- The thumb piece that frees a plug-in module from its bay; it must be spotted at a glance.
- Sits on the tongue of a sprung latch: 12 long, 16 wide, 2.5 thick. Under the tongue a barb 5 wide and 0.45 high runs from 5 to 8 mm from the tongue's root.
- Datum for what follows: root and mid-thickness of the tongue.
- Passes the case's front wall, 2.3 to 4.3 mm ahead, through an opening 19.6 wide, from 7.5 below to 4 above.
- Swings down with the latch until it meets the opening's lower edge, 3.8 mm of travel at the wall.
- A handle bar crosses 26 mm ahead, its top 11.5 mm below; leave room for a finger behind it.
- Thumb load up to 20 N, repeated; must not pull out of the case.
- Flame class V-0.
- 30,000 a year.

Orange PC-ABS V0 makes it visible without paint, and moulding gives the socket and snap in one piece.

The body is 19 x 7.5 mm and 15.3 long, so it stands 11 mm out of the wall and leaves 11 mm to the handle bar. That alone would be tight for a finger, but the bar's top is nearly 8 mm lower than the tab's underside, so a finger that reaches up from below has the full 22 mm between wall and bar. With 7.5 mm of height its underside starts 3.8 mm above the opening's lower edge, which sets the travel.

The socket is 2.7 x 16.4 mm and 12.5 deep, 0.2 over the tongue's thickness and 0.4 over its width. The barb springs into a window in the underside. Socket and window each need a slide in the mould.

A flange 23 mm wide and 2 mm long lies 0.3 mm behind the wall. It overlaps the opening by 1.7 mm on each side, so a pull on the tab ends at the case and not at the small barb. A rounded ridge on the top front edge keeps the thumb from slipping off.

The model, in CadQuery:

```python
"""Release tab. Snaps on the latch's tongue; its flange lies behind the front wall."""

import cadquery as cq

LENGTH = 370
WALL = 2
RIB_DRAFT = 0.5
LATCH_W = 16
LATCH_PLAY = 0.3
HOOK_X = (363.2, 367)
POST_T = 2.5
KNOB_X = HOOK_X[0] + POST_T
KNOB_END = 381
KNOB_H = 7.5
KNOB_W = 19
KNOB_BEVEL = 3
RIDGE_R = 1
TONGUE_L, TONGUE_T, TONGUE_PLAY, FLANGE_W = 12, 2.5, 0.2, 23
BARB_X = (5, 8)
BARB_W = 5


def mean(pair):
    return sum(pair) / 2


def span(pair):
    return pair[1] - pair[0]


def tab_socket():
    return (
        cq.Workplane("YZ")
        .rect(TONGUE_T + TONGUE_PLAY, LATCH_W + 2 * TONGUE_PLAY)
        .extrude(TONGUE_L + 0.5, taper=RIB_DRAFT)
    )


def barb_window(depth):
    return cq.Workplane("XY", origin=(mean(BARB_X), -TONGUE_T / 2 - depth, 0)).box(
        span(BARB_X) + TONGUE_PLAY, depth, BARB_W + 4 * TONGUE_PLAY, centered=(True, False, True)
    )


reach = KNOB_END - KNOB_X
knob = (
    cq.Workplane("XY")
    .moveTo(0, -KNOB_H / 2)
    .lineTo(reach - KNOB_BEVEL, -KNOB_H / 2)
    .lineTo(reach, -KNOB_H / 2 + KNOB_BEVEL)
    .lineTo(reach, KNOB_H / 2)
    .threePointArc((reach - RIDGE_R, KNOB_H / 2 + RIDGE_R), (reach - 2 * RIDGE_R, KNOB_H / 2))
    .lineTo(0, KNOB_H / 2)
    .close()
    .extrude(KNOB_W / 2, taper=RIB_DRAFT)
)
flange = (
    cq.Workplane("XY")
    .rect(LENGTH - WALL - LATCH_PLAY - KNOB_X, KNOB_H, centered=(False, True))
    .extrude(FLANGE_W / 2, taper=RIB_DRAFT)
)
tab = (
    knob.union(flange)
    .mirror("XY", union=True)
    .cut(tab_socket())
    .cut(barb_window(KNOB_H))
)

result = tab
```
